The sweeper shows messages on an upright 27-inch outdoor display behind its front window. We need the mount between that display and two steel posts of the cab frame.

The datum is the display's centre. The posts are 30 mm square tubes, with their axes 250 mm to the left and right. They lean back 22° with the display, so their front faces are parallel to its back. The display weighs 7.5 kg and has four M6 threads on a 200 × 200 mm square, in a flat back of 250 × 250 mm. Its screws are put in from behind. No more than 5 mm is free between the posts' faces and the display's back.

Allow for jolts of 3 g in any direction. The space is sheltered but damp. Yearly need: 100.

With only 5 mm of depth, a flat plate is the simplest bridge. I laser-cut it from 3 mm S235, 516 × 240 mm, and weld it to the front of the posts. It covers 23 mm of each post's width, which leaves a ledge for the weld. Once welded, it is painted black with the frame, against the damp.

Three windows, each 96 × 160 mm, save about 1.1 kg. They leave bands 40 mm high along the top and bottom, and the four 6.6 mm holes lie where these meet the uprights.

A 3 g jolt square to the plate is 221 N. Half acts at each pair of screws. A forward jolt is the worse: the plate then hangs on the welds at its ends, 158 mm from the screws, which gives 17.4 N m. Across the middle window only the two bands carry it: 145 MPa on 120 mm³, against 235 MPa.

The window corners have 15 mm radii, so cracks have no sharp place to start.

The part in build123d (millimetres):

```python
"""Display plate."""

from build123d import *

SIDE_TUBE_X = 250
VESA = 200  # VESA 200 x 200, M6
CUT = Mode.SUBTRACT
ALONG = {"X": Plane.YZ, "Y": Plane.ZX, "Z": Plane.XY}


def rod(d, start, end, at=((0, 0),), axis="Z", mode=Mode.ADD):
    """Round bosses along an axis; at holds the other two coordinates, in the order x, y, z."""
    plane = ALONG[axis]
    spots = [(b, a) if axis == "Y" else (a, b) for a, b in at]
    add([Solid.make_cylinder(d / 2, end - start, Plane(plane.from_local_coords((a, b, start)), plane.x_dir, plane.z_dir)) for a, b in spots], mode=mode)


def holes(d, at=((0, 0),), axis="Z", start=-2500, end=2500):
    rod(d, start, end, at, axis, CUT)


def block(x0, x1, y0, y1, z0, z1, r=0, axis=Axis.Z, mode=Mode.ADD):
    solid = Solid.make_box(x1 - x0, y1 - y0, z1 - z0, Plane((x0, y0, z0)))
    add(solid.fillet(r, solid.edges().filter_by(axis)) if r else solid, mode=mode)


def grid(w, h, at=(0, 0)):
    return sorted({(at[0] + i * w / 2, at[1] + j * h / 2) for i in (-1, 1) for j in (-1, 1)})


with BuildPart() as p:
    block(-SIDE_TUBE_X - 8, SIDE_TUBE_X + 8, -120, 120, 0, 3, 8)
    for x in (-172, 0, 172):
        block(x - 48, x + 48, -80, 80, 0, 3, 15, mode=CUT)
    holes(6.6, grid(VESA, VESA))

result = p.part
```
